- Job: carry a robot's cables and hoses up through its turning first joint, and keep them apart from the joint's grease.
- Datum: floor of a round seat in the iron base, 170 across and 10 deep; heights count up from it. A reducer's flat face covers the seat.
- The floor has a 100 hole for the lines, four M6 threads 9 deep on a 146 circle, and an O-ring groove of mean diameter 122.
- From 18 to 152 high, gears with a 112 bore spin round the part at up to 780 rpm.
- From 154 to 166 sits a shaft seal for 110. It turns with the turret at up to 22 rpm.
- The turret's roof ends at 171, with a 116 opening. A rubber edge guard for a 100 bore goes on the part's top; its rim is 112 across and must stay above the roof.
- Load: only the rubbing of the lines and the seal.
- 1,200 a year.

The part is a fixed tube with a foot, and its neighbours leave little room: the lines and the edge guard want a bore of 100, and the seal wants 110 outside. That gives a 5 mm wall and 1 mm of air to the spinning gears. So the tube must stand true to its foot, and I turn both from one piece of C45 hollow bar. There is then no weld to pull it crooked or to leak.

The seal rubs at only 110 × π × 22 / 60 = 127 mm/s, so it stays cool. A turned surface still won't do: its spiral marks would wear the lip and could lead grease past it. So after turning, the tube is plunge-ground from 152 to 168 high, to Ra 0.2 to 0.8 µm.

The foot is 169.9 across, which centres it in the seat. At 9.5 thick it stays 0.5 below the reducer's face. Its four M6 heads are sunk 6.5 for the same reason, leaving 3 mm under them. The foot's plain underside closes the O-ring groove.

The tube is 173 long, so it ends 2 mm above the roof, which turns free under the guard's rim. Both ends of the bore are chamfered by 0.5.

The seal comes down over the tube's top with the turret, and its free lip is only about 108 across. A chamfer of 0.5 outside would leave the top 109 across, so the lip would catch and be damaged. So the top 5 mm is tapered outside from 110 to 104.5, which is 3.5 less than the lip. The taper and its edges are polished, so that nothing sharp meets the lip. That still leaves the guard a face 1.75 wide to stand on.

CAD program (CadQuery, mm):

```python
"""Cable pipe."""

import cadquery as cq

LEAD = 0.5  # chamfer on turned edges
CLEARANCE = 6.6  # M6, ISO 273
COUNTERBORE = 11
PIPE_SEAL_BORE = 110
PIPE_FLANGE = 170
PIPE_BOLTS = 146

flange_r = (PIPE_FLANGE - 0.1) / 2
flange_top = 9.5
seal_r = PIPE_SEAL_BORE / 2
bore_r = 100 / 2
top = 173

profile = [
    (bore_r + LEAD, 0),
    (flange_r - LEAD, 0),
    (flange_r, LEAD),
    (flange_r, flange_top - LEAD),
    (flange_r - LEAD, flange_top),
    (seal_r, flange_top),
    # The top is tapered outside, so that the seal's lip slides on; the taper and its edges are polished
    (seal_r, 168),
    (104.5 / 2, top),
    (bore_r + LEAD, top),
    (bore_r, top - LEAD),
    (bore_r, LEAD),
]

pipe = cq.Workplane("XZ").polyline(profile).close().revolve(360, (0, 0, 0), (0, 1, 0))

# flange screws
pipe = (
    pipe.copyWorkplane(cq.Workplane("XY", origin=(0, 0, flange_top)))
    .polarArray(PIPE_BOLTS / 2, 45, 360, 4)
    .cboreHole(CLEARANCE, COUNTERBORE, 6.5)
)

result = pipe
```
